In an electrolyser, froth parts into gas and lye in two upright vessels. Each needs a lower end from which all the lye runs to one pipe. Depths are in mm below the lower edge of the vessel's shell.

- The shell is Ø1,400 outside and 6 thick, and is butt-welded to this part.
- The outlet pipe, Ø114.3, enters upward on the axis; its mouth lies at 249.
- The vessel hangs between two steel beams. Their inner faces stand 530 from the axis on either side, and their tops lie at 175.
- Inside are 0.1 bar of gas pressure and about 0.85 m of lye, which adds another 0.1 bar.
- The lye is 25 % potassium hydroxide at 80 °C.
- Volume: 40 a year.

The beams rule out a standard dished head. With its straight flange of 25, a head for Ø1,400 would be 192 deep at 530 from the axis, 17 below the beams' tops. A shallow cone is only 142 deep there and clears them by 33.

The cone falls at 14° toward the outlet, so the lye drains to the middle. A knuckle of R100 leads from the cone to a straight rim, 22 high. The rim meets the shell edge to edge and keeps the weld off the bend.

Stainless 316 resists the lye, and spinning forms cone, knuckle and rim in one piece over a simple former, which suits 40 a year.

The wall is 6, like the shell's. At 0.02 MPa the cone sees at most about 0.02 × 700 / (6 × cos 76°) = 10 MPa, apart from bending at the knuckle. The hole of Ø114.5 leaves the pipe 0.2 of play for welding.

CAD program (build123d, mm):

```python
"""Separator bottom. A cone with a knuckle, which drains to the outlet pipe.
It is drawn upside down: z = 0 is the lower edge of the shell, and z is the depth below it."""

from math import sqrt
from build123d import *

WELD_GAP = 0.2  # a hole is so much wider than the pipe that is welded into it
DN100 = (114.3, 6, 180)
SEP_D = 1400
SEP_WALL = 6
SEP_Z0 = 2665
HEAD_RISE = 1 - sqrt(0.9 ** 2 - 0.4 ** 2)  # of a torispherical head, in diameters
SEP_BOTTOM = SEP_Z0 - HEAD_RISE * SEP_D
CONE_CORNER, KNUCKLE_R = 100, 100  # where the bottom's cone would meet the shell, and the knuckle there

rim, outlet, depth = SEP_D / 2, (DN100[0] + WELD_GAP) / 2, SEP_Z0 - SEP_BOTTOM
with BuildPart() as part:
    with BuildSketch(Plane.XZ) as outside:
        Polygon((0, -rim), (rim, -rim), (rim, CONE_CORNER), (0, depth), align=None)
        fillet(outside.vertices().group_by(Axis.X)[-1].sort_by(Axis.Y)[-1], KNUCKLE_R)
        mirror(about=Plane.YZ)
        offset(outside.sketch_local, -SEP_WALL, kind=Kind.INTERSECTION, mode=Mode.SUBTRACT)
        Polygon((outlet, 0), (SEP_D, 0), (SEP_D, SEP_D), (outlet, SEP_D), align=None, mode=Mode.INTERSECT)
    revolve(axis=Axis.Z)

result = part.part
```
